A flat rod makes the two upper knives of a harvester head close together, and this pin joins the rod to one of them. Downward from the top, it passes a 15 mm lug, a 21 mm gap that holds the rod's 20 mm eye, and a second 15 mm lug; all are bored 25 mm, and the eye has a hardened, greased bush. If only one knife meets the stem, the rod carries up to 79 kN, with the knives nearly shut. The rod rocks on the pin at every stroke. A welded stop, 6 mm high, stands on the top lug with its face 14 mm from the pin's axis. The pin goes in from above, where neither hammer nor press can reach. 70 a year.

With no room to drive it, the pin has to slide in by hand, so its shank is 0.06 mm under the 25 mm bores. A loose pin would turn with the rocking rod and wear the lugs. One side of the 33 mm head is therefore cut flat, 13.5 mm from the axis, and lies half a millimetre from the stop.

Each lug takes 39.5 kN. On a lever of 13 mm that makes about 510 N m, or 335 MPa in the shank, which suits 42CrMo4. The shank is induction-hardened and ground, because the bush moves on it.

A groove 0.8 mm beyond the lower lug takes a circlip, which is all that keeps the pin from lifting out. An M8 thread in the head lets a puller draw the pin if rust or dirt holds it.

The part in CadQuery (millimetres):

```python
"""Knife rod pin."""

import cadquery as cq

PLATE_T = 15
PIN_PLAY = 0.06  # in a reamed H7 bore
PIN_FLAT = 1
CLIP_GAP = 0.8
LEAD_IN = 1
PULL_THREAD = 14  # M8 in an eye pin's head, for a puller
CENTRE_HOLE = 5  # DIN 332, 60 degrees
CIRCLIP = {12: (11.5, 1, 1.8), 20: (19, 1.2, 2.6), 25: (23.9, 1.2, 3), 30: (28.6, 1.5, 3.5), 35: (33, 1.5, 3.9)}  # DIN 471: groove, thickness, width of the back
UPPER_LUG_Z = (942, 978, 1057)


def clip_end(diameter, z):
    """The corners of a pin's tip, with a DIN 471 groove whose upper flank lies at z."""
    (groove, thick, _), r = CIRCLIP[diameter], (diameter - PIN_PLAY) / 2
    low = z - thick - 0.1
    return [(0, low - 3), (r - LEAD_IN, low - 3), (r, low - 2), (r, low), (groove / 2, low), (groove / 2, z), (r, z)]


diameter = 25
grip = UPPER_LUG_Z[1] + PLATE_T - UPPER_LUG_Z[0]

r, head = (diameter - PIN_PLAY) / 2, diameter / 2 + 4
(_, tip), *end = clip_end(diameter, -grip - CLIP_GAP)

result = (
    cq.Workplane("XZ")
    .polyline([(0, tip + 4.3), (CENTRE_HOLE / 2, tip), *end, (r, 0), (head, 0), (head, 4), (head - 1, 5), (0, 5)])
    .close()
    .revolve(360, (0, 0), (0, 1))
    .faces(">Z")
    .workplane(origin=(0, 0, 5))
    .hole(8, PULL_THREAD)  # M8
    .cut(
        cq.Workplane("XY", origin=(-diameter / 2 - PIN_FLAT, 0, -1))
        .box(head, 3 * head, 10, centered=(False, True, False))
        .translate((-head, 0, 0))
    )
)
```
